Design the lug that holds an empty plastic tank to the floor. Two are fitted at one end, one at each corner, so 40 a year; one part should serve both corners. It is welded to the end edge of the tank's base, a PP sheet 19.05 mm thick lying on the floor, and lies flush with the base's side. The anchor is a 3/8 in or M10 bolt with a 20 mm washer. Its centre is 19.05 mm out from the base's end edge and 25.4 mm in from the base's side.

The empty tank weighs 254 kg. A knock that would slide it puts about 370 N on each lug, in any horizontal direction. The bolts are taken out before the tank is filled. People walk past, so keep the lug within 40 mm of the base's edge. Splashes of dilute acid and caustic reach it.

Like material welds to like, so the ear is PP, 19.05 mm thick to match the base. It is sawn from strip and drilled.

The seam edge is bevelled 4 mm above and below for a butt weld from both faces. Because the bevels are symmetrical, the same ear turned over fits the other corner.

The hole is 11 mm, to clear either bolt. At 19.05 mm from the seam, the 20 mm washer stays 9 mm clear of the weld line. The ear projects 31.75 mm, which leaves 7.2 mm beyond the hole. Under 370 N the shear there is 370 / (2 × 7.2 × 19.05), about 1.3 MPa. That is enough for an empty tank and for nothing more.

A length of 101.6 mm along the base spreads the load over the seam.

CAD program (build123d, mm):

```python
"""Ear."""

from build123d import *

IN = 25.4
PLATE = 0.75 * IN  # thickness of the ear, as of the base
EAR_L, EAR_W = 4 * IN, 1.25 * IN
EAR_HOLE = 11  # for a 3/8 in or M10 anchor bolt
EAR_HOLE_AT = (0.75 * IN, 1 * IN)  # from the seam, from the side of the base
EAR_BEVEL = 4  # above and below, for the butt weld

with BuildPart() as ear:
    Box(EAR_W, EAR_L, PLATE, align=Align.MIN)
    chamfer(ear.edges().filter_by(Axis.Y).group_by(Axis.X)[0], EAR_BEVEL)
    with Locations(EAR_HOLE_AT):
        Hole(EAR_HOLE / 2)

result = ear.part
```
